A robot's column needs a last stop that absorbs one overrun of 7.8 kJ within 90 mm, with no more than 130 kN, and is then replaced; 120 are needed a year, for dusty and sometimes damp halls. Two rails, 257.4 long, are screwed onto a flat pad with their outer faces 60.65 either side of a centre line, and between them runs a steel slide with a sole 150 long, 63.5 wide and 25 high, which must move 54 each way from the rails' middle before it is stopped. Along their outsides the rails have lips, 9.5 wide and 10.1 above the pad, which can hold the part down; there is 80 of room either side of the centre line, and the space beyond the rails' ends is free.

The stop works in both directions, so I make a closed link that lies round both rails. The slide pushes one end bar while the rails' ends hold the other, and the two legs stretch. The window is 258 long, which gives the sole its 54 each way, and 122.5 wide, which clears the rails by 0.6 a side.

Annealed 304 stretches about 40% before it necks, and it doesn't rust. The legs are 10.5 by 9.53, or 200 mm² together. Drawn out by 75 they take 7,800 / 0.075 = 104 kN on average, at 75 / 258 = 29% stretch. The peak should be about 125 kN, to be tested.

The end bars are 55 deep, so the stretch stays in the legs. Round reliefs of radius 5 at the window's corners cut into the end bars and leave the legs their full width. The outline is flat, so it is laser-cut from 9.53 plate, which fits under the lips. These are 140.3 across, wider than the window, so the link is laid on the pad first and the rails are screwed down over it; to renew it, they come off again.

CAD program (CadQuery, mm):

```python
"""Stop link. Annealed, so that it stretches 40% before it necks. The slide pushes one end bar while the rails hold the other."""

import cadquery as cq

STOP_TRAVEL = 54
STOP_PLAY = 0.3
SOLE = (150, 63.5, 25)
RAIL_FOOT = 28.6
STOP_LONG = SOLE[0] + 2 * STOP_TRAVEL
RAIL_AT = SOLE[1] / 2 + STOP_PLAY + RAIL_FOOT / 2
LINK_PLATE, LINK_LEG, LINK_BAR, LINK_RELIEF = 9.53, 10.5, 55, 5

long, wide = STOP_LONG / 2, RAIL_AT + RAIL_FOOT / 2 + 2 * STOP_PLAY
link = (
    cq.Workplane("XY")
    .box(2 * (long + LINK_BAR), 2 * (wide + LINK_LEG), LINK_PLATE, centered=(True, True, False))
    .edges("|Z")
    .fillet(20)
    .faces(">Z")
    .workplane()
    .rect(2 * long, 2 * wide)
    .cutThruAll()
    .faces(">Z")
    .workplane(origin=(0, 0, LINK_PLATE))
    .pushPoints([(0, wide - LINK_RELIEF), (0, LINK_RELIEF - wide)])
    .slot2D(2 * (long + LINK_RELIEF), 2 * LINK_RELIEF)
    .cutThruAll()
)

result = link
```
